A small display has to sit on the front of a robot's plastic shell, leaning back 9.5° as the front does. It is 94 × 64 mm and 3 mm thick, with its cable at the centre of the back.

The shell has a shallow recess there. Datum is the point on the recess floor behind the display's centre. The floor leans back only 1.5° from vertical. It meets the shell's front 32 mm above the datum, and ends 28 mm below it in an 8 mm radius and a 45° wall. At the datum it lies 4.5 mm behind the front.

The shell has a 10 mm cable hole at the datum and two 3.4 mm holes, 36 mm to either side and 14 mm lower, for M3 screws from inside. No screws may show. Indoors, white, no load beyond a knock. We build 300 a year.

Display and recess floor differ by 8°, so the part is a wedge whose back also has to follow a radius and a sloping wall. Sintering it in white PA12 gives that back directly. At 300 a year it saves a mould.

The back seats on the recess floor alone. Sintering strays by about 0.3 mm and a shell drawn from sheet by more, so a back that followed the shell all over with 0.02 mm of play could ride on the radius or the sloping wall and gape at the floor. It is therefore cut as if the shell stood 2 mm higher along its recess floor. So it leaves the floor 2 mm above the radius, and clears the wall by 1.4 mm. At the top, where the frame reaches 1.6 mm past the recess, the back runs straight on and clears the shell's front by up to 0.2 mm.

The frame measures 98 × 68 mm and stands 5 mm proud of the shell's front. A pocket 94.5 × 64.5 mm and 3 mm deep takes the display flush, with 0.25 mm all round for fitting and a rim of 1.75 mm. The display is glued in.

A 10 mm hole continues the shell's cable hole. Two 4 mm holes, 6.5 mm deep from the back, take heat-set M3 inserts. They sit low, where the wedge is over 11 mm thick, so at least 1.6 mm of nylon remains between insert hole and display.

CAD program (build123d, mm):

```python
"""Display bezel.

The origin is the middle of the display's face, with Z out of it and Y up its slope.
The datum on the recess floor lies at (0, 0.75, -9.46).
"""

import math
from functools import cache
from types import SimpleNamespace as Sizes
from build123d import *

DECK_TOP = 330
DRAFT = 1.5
DECK = Sizes(wide=410, long=576, radius=105, thick=10, screw=(183, 205), button=(148, -5), dust_cap=(149, -125))
SHELL_RADIUS = 125
SHELL_DRAFT = 1.2
UPPER = Sizes(bottom=205, half=223.5, front=-308, rear=308, rake=9.5, edge=12, ledge=8, opening=524, gusset=(145, 180))
SCOOP = Sizes(top=292, bottom=232, wide=168, radius=22)
SCREEN = Sizes(wide=94, high=64, thick=3, z=260, rim=2, proud=5, screw=36, cable=10, relief=2)
X = Vector(1, 0, 0)
DOWN = (Align.CENTER, Align.CENTER, Align.MAX)
FLIP = Rot(180, 0, 0)


def tan(angle):
    return math.tan(math.radians(angle))


def facing(origin, normal, x_dir=None):
    return Plane(origin, x_dir=x_dir, z_dir=normal).location


def drilled(d, depth):
    """A plain hole down from each current place."""
    Cylinder(d / 2, depth, align=DOWN, mode=Mode.SUBTRACT)


def slab(wide, long, radius, low, high, at=(0, 0), mode=Mode.ADD):
    with BuildSketch(Plane.XY.offset(low)) as outline:
        with Locations(at):
            RectangleRounded(wide, long, radius)
    extrude(outline.sketch, high - low, mode=mode)


def plan(z, half, front, rear, radius):
    with BuildSketch(Plane.XY.offset(z)) as outline:
        with Locations((0, (front + rear) / 2)):
            RectangleRounded(2 * half, rear - front, radius)
    return outline.sketch


def upper_plan(z, inset):
    grow = (DECK_TOP - z) * tan(SHELL_DRAFT) - inset
    front = UPPER.front - (DECK_TOP - z) * tan(UPPER.rake) + inset / math.cos(math.radians(UPPER.rake))
    return plan(z, UPPER.half + grow, front, UPPER.rear + grow, SHELL_RADIUS - inset)


def deck_plan(z, grow):
    return plan(z, DECK.wide / 2 + grow, -DECK.long / 2 - grow, DECK.long / 2 + grow, DECK.radius + grow)


def on_front(x, z):
    """On the upper shell's raked front, looking out."""
    return facing((x, UPPER.front - (DECK_TOP - z) * tan(UPPER.rake), z), (0, -1, tan(UPPER.rake)), X)


def on_scoop(x, z):
    """On the floor of the display's recess."""
    return facing((x, on_front(0, SCOOP.top).position.Y - (SCOOP.top - z) * tan(DRAFT), z), (0, -1, tan(DRAFT)), X)


SCREEN_SCREWS = [on_scoop(side * SCREEN.screw, SCREEN.z - 14) for side in (-1, 1)]
SCREEN_CABLE = on_scoop(0, SCREEN.z)


@cache
def upper_body(inset):
    """The upper shell as a solid; inset by the wall it is the form that the sheet is drawn over."""
    with BuildPart() as scoop:
        with BuildSketch(Plane(on_scoop(0, SCOOP.top)).offset(-inset)):
            grow = inset * tan(22.5)
            RectangleRounded(SCOOP.wide + 2 * grow, 2 * (SCOOP.top - SCOOP.bottom + grow), SCOOP.radius + grow)
        extrude(amount=25, taper=-45)
        fillet(scoop.faces().sort_by(Axis.Y)[-1].edges(), 8 + inset)
    with BuildPart() as well:
        extrude(deck_plan(DECK_TOP - DECK.thick - inset, 1 + inset), 2 * DECK.thick, taper=-3)
        fillet(well.faces().sort_by(Axis.Z)[0].edges(), 0.8 + inset)
    with BuildPart() as hood:
        loft([upper_plan(UPPER.bottom, inset), upper_plan(DECK_TOP - inset, inset)], ruled=True)
        fillet(hood.faces().sort_by(Axis.Z)[-1].edges(), UPPER.edge - inset)
        add(well.part, mode=Mode.SUBTRACT)
        fillet(hood.faces().filter_by(Axis.Z).sort_by(Axis.Z)[-1].inner_wires()[0].edges(), 4.5 - inset)
        add(scoop.part, mode=Mode.SUBTRACT)
    return hood.part


SCREEN_PLACE = on_front(0, SCREEN.z) * Pos(0, 0, SCREEN.proud)

local = SCREEN_PLACE.inverse()
with BuildPart() as bezel:
    slab(SCREEN.wide + 2 * SCREEN.rim, SCREEN.high + 2 * SCREEN.rim, 2, -20, 0)
    # The shell is moved up along its recess floor, so that the back seats there and clears the radius and the wall
    add(Pos(0, 0, 0.02) * local * Pos(0, SCREEN.relief * tan(DRAFT), SCREEN.relief) * upper_body(0), mode=Mode.SUBTRACT)
    Box(SCREEN.wide + 0.5, SCREEN.high + 0.5, SCREEN.thick, align=DOWN, mode=Mode.SUBTRACT)
    with Locations(local * SCREEN_CABLE):
        Hole(SCREEN.cable / 2)
    with Locations([local * place * FLIP for place in SCREEN_SCREWS]):  # for heat-set inserts
        drilled(4, 6.5)

result = bezel.part
```
